- Function: receives a 2.4 GHz hand controller at 30 m, inside the plastic canopy of a toy quadcopter.
- Datum: centre of its solder hole, on the board's top face. The board is 0.8 mm thick and the hole 0.7 mm in diameter.
- Forward of the hole there is free length of more than 30 mm. The canopy is 6.6 mm above the board.
- Beside the path: a screw post of 2.8 mm diameter, 4 mm inboard of the hole, and a switch 2.5 mm high, whose near side is 1.9 mm inboard.
- Support: the rim of a foam pad, 13 to 20 mm forward, with its top 3.0 mm above the board. The rim runs from 0.3 mm inboard to 1.1 mm outboard of the hole.
- Falls from 1.5 m must not shift it.
- Yearly need: 200,000.

At 2.45 GHz a quarter wave is 300 / 2.45 / 4 = 30.6 mm, and the canopy has room for that length lying down but not standing up. So the aerial is a bent wire: up 4.25 mm, round a 1.5 mm bend, then forward to 27 mm. Along its centre line that comes to 30.6 mm.

Copper wire of 0.5 mm drops into the 0.7 mm hole and solders directly, once its foot has been stripped of enamel and tinned. It starts 0.3 mm below the board, for the joint. The enamel keeps it from shorting on anything that it touches.

The straight run lies with its centre 3.15 mm above the board, so it beds 0.1 mm into the foam's rim, where a dab of glue can steady it. The wire is soldered in turned 1.5° outboard, so that it crosses the rim near its middle, 0.3 to 0.5 mm outboard of the hole; straight ahead, its side would lie only 0.05 mm from the rim's inboard edge. It also clears the switch. Cutting, tinning the foot and one bend are all the work, with no connector or separate antenna part to buy.

The model, in build123d:

```python
"""Aerial. A quarter wave of enamelled copper wire at 2.4 GHz; a dab of glue on the rim of the foam pad steadies its free end.
The origin is the wire's lower end, 1.1 mm below the board's top face; forward is -Y."""

from build123d import *

AERIAL_D = 0.5
AERIAL_RISE = 4.25
AERIAL_RUN = 27
AERIAL_BEND = 1.5

with BuildPart() as p:
    with BuildLine(Plane.YZ) as way:
        FilletPolyline((0, 0), (0, AERIAL_RISE), (-AERIAL_RUN, AERIAL_RISE), radius=AERIAL_BEND)
    with BuildSketch():
        Circle(AERIAL_D / 2)
    sweep(path=way.line)

result = p.part
```
